The tines of a harvester's reel stay pointing down because a 3 mm steel ring, bored 170.6 mm, turns about a centre 55 mm straight below the reel's axis, and we need the fixed part that this ring runs on. It mounts on the inner face of a steel plate, under two M10 bolts that also hold the reel's bearing, 45 mm either side of the axis and level with it, with the 20 mm reel shaft passing through. From the plate's face the ring occupies 13 to 16 mm, and there is room out to 33 mm. The ring turns at 38 rpm with about 180 N from each of four cranks, in sun, rain and dust, and nobody will grease it; 400 a year.

Running dry, the surface should not be steel on steel. Speed is low, 0.34 m/s, and so is pressure: 4 x 180 / (170 x 3) = 1.4 MPa.

Nylon would slide well, but over 40 K it grows by about 0.5 mm on this diameter and takes up most of the 0.6 mm of play, before any swelling from water. It also creeps under bolts. Phenolic laminate does neither to that degree, so the disc is turned from it.

The running seat is 170 mm across and, with its chamfer, 9 mm long, three times the ring's width, so the ring cannot easily drop off. Behind it a 186 mm shoulder, 12.7 mm thick, stops 0.3 mm short of the ring and keeps it off the plate. A 25 mm hole clears the shaft, and two 11 mm holes take the bolts, with 8 mm of material left outside them at the seat.

The model, in FreeCAD:

```python
"""Eccentric disc. The origin is the seat's centre on the plate's face, z points away from the plate and y down, so the reel's axis is at y = -55."""

import FreeCAD as App
import Part
from FreeCAD import Vector

CLEAR = {5: 5.5, 6: 6.6, 8: 9, 10: 11, 12: 13.5, 14: 15.5}  # ISO 273 clearance holes
FLANGED = {20: (113, 60, 90, 10, 12, 25.5, 33, 28), 30: (148, 80, 117, 14, 13, 31, 40, 40)}  # UCFL204, UCFL206: length, width, bolts apart, bolt, flange, housing, all, ring
SHAFT = 20
CUT_WIDTH, HEADER_MID, HEADER_T = 1200, -60, 2
HEADER_Y = (HEADER_MID - CUT_WIDTH / 2, HEADER_MID + CUT_WIDTH / 2)
ECCENTRIC = 55
ECCENTRIC_D = 170
REEL_PLATE_Y = (HEADER_Y[0] - HEADER_T - 5, HEADER_Y[1] + HEADER_T)
RING_Y = -646


def turned(*profile):
    """Revolves a profile of (radius, z) about z."""
    points = [Vector(x, 0, z) for x, z in profile]
    face = Part.Face(Part.makePolygon(points + points[:1]))
    return face.revolve(Vector(0, 0, 0), Vector(0, 0, 1), 360)


r, seat = ECCENTRIC_D / 2, RING_Y - 3.3 - REEL_PLATE_Y[0] - 5
part = turned((0, 0), (r + 8, 0), (r + 8, seat), (r, seat), (r, seat + 8), (r - 1, seat + 9), (0, seat + 9))

holes = [Part.makeCylinder(25 / 2, seat + 11, Vector(0, -ECCENTRIC, -1))]
for way in (-1, 1):
    holes.append(Part.makeCylinder(CLEAR[10] / 2, seat + 11, Vector(way * FLANGED[SHAFT][2] / 2, -ECCENTRIC, -1)))
part = part.cut(holes)

result = part
Part.show(result)
```
